A robot's elbow housing has a round window through which a fitter reaches the joint's screws. Design the lid for it.

Everything is centred on the window. It is 61 mm across and opens from a flat seat. The seat lies at the bottom of a recess 1.5 mm deep. The recess is 78 mm wide in the housing, but toward the rear its edge is that of a plastic cover, cut out to 77.4 mm across. Four M3 threads, right through the 4 mm wall under the seat, are on a 68 mm circle, at 45° to the housing's axes.

Inside, moving leads pass 7 mm below the seat and must not be touched. The side of a motor lies 6.8 mm below the seat, behind two of the threads. Outside there is free air. The lid carries no load but a hand's push, travels with the arm, and is painted to match it.

Number needed: 200 a year.

This is a light cover in a dry place, needed in small numbers, so it is printed in PA12 and needs no tool.

The flange is 76.5 mm across, which leaves 0.75 mm to the housing and 0.45 mm to the rear cover, and 3 mm thick, with a rounded outer edge. An M3 × 8 screw then uses the full 4 mm of thread and ends 1 mm inside the wall, 1.8 mm short of the motor; a longer one must not be fitted.

A spigot of 60.2 mm enters the window by 2 mm. It centres the lid while the screws go in and stays 5 mm away from the leads.

The middle is raised by 2 mm, which stiffens it against a push. The back is hollowed to follow, so the centre is 2.8 mm thick, close to the flange. Both the raised disc and the hollow have 45° sides.

The model, in CadQuery:

```python
"""Elbow side lid."""

import cadquery as cq

CLEAR = {3: 3.4, 4: 4.5, 5: 5.5, 6: 6.6, 8: 9}

DISC_R = 37.5
WINDOW_D = 61

LID_T = 3

rim = cq.Workplane("XY").circle((WINDOW_D - 0.8) / 2).extrude(-2)
boss = cq.Workplane("XY", origin=(0, 0, LID_T)).circle(56 / 2).extrude(2, taper=45)
recess = cq.Workplane("XY", origin=(0, 0, -2.1)).circle((WINDOW_D - 5) / 2).extrude(2.2 + 2.1, taper=45)

lid = (
    cq.Workplane("XY")
    .circle(DISC_R + 1.5 / 2)
    .extrude(LID_T)
    .faces(">Z")
    .edges()
    .fillet(1)
    .union(boss)
    .union(rim)
    .cut(recess)
    .copyWorkplane(cq.Workplane("XY", origin=(0, 0, LID_T)))
    .polarArray(68 / 2, 45, 360, 4)
    .hole(CLEAR[3])
)

result = lid
```
